A hand crank of 3 mm wire turns this winch drum, which stores about 1 m of 0.6 mm cord and lifts at least 20 mm a turn on any layer. The crank runs through two painted zinc brackets whose faces stand 7.1 mm to each side of a 1 mm cross hole in the wire; the frame lies 7.3 mm below the wire's axis. A bowed steel washer, 12 mm across and 1.4 mm high when free, goes between drum and one bracket and must be pressed to about 0.8 mm, so that friction holds a 0.5 N pull on the cord without grease. A 1 x 6 mm spring pin is to carry the torque, and 10,000 drums are made a year.

The drum rubs dry on a bracket and on a steel washer, so it is moulded in acetal, which slides well on both.

It is 13.5 mm long between brackets 14.3 mm apart, and the remaining 0.8 mm presses the washer. The flanges are 12.5 mm across: they cover the washer and clear the frame by 1 mm.

The core is 6.5 mm, so even the last layer lifts π x 7.1 = 22 mm a turn. It also hides the 6 mm pin under the cord. Between the flanges lie 10.9 mm; wound to 9.4 mm diameter, that holds π/4 x (9.4² − 6.5²) x 10.9 / 0.6² = 1.1 m.

The bore is 3.2 mm and leaves a 1.65 mm wall in the core. The mould parts through the axis and cores the pin's hole, and two slides form the ends and the bore.

The part in CadQuery (millimetres):

```python
"""Drum."""

import cadquery as cq

PLAY = 0.2  # across a running, glued or staked fit
CRANK_D = 3
DRUM_D = 12.5
DRUM_CORE_D = 6.5
DRUM_Y = (-7, 6.5)
DRUM_PIN_D = 1  # through drum and crank, under the cord

(z0, z1), r, core, bore = DRUM_Y, DRUM_D / 2, DRUM_CORE_D / 2, (CRANK_D + PLAY) / 2
drum = (
    cq.Workplane("XZ")
    .polyline([(bore, z0), (r, z0), (r, z0 + 1), (core, z0 + 1.3), (core, z1 - 1.3), (r, z1 - 1), (r, z1), (bore, z1)])
    .close()
    .revolve(360, (0, 0), (0, 1))
)
pin = cq.Workplane("YZ").circle(DRUM_PIN_D / 2).extrude(DRUM_D / 2, both=True)

result = drum.cut(pin)
```
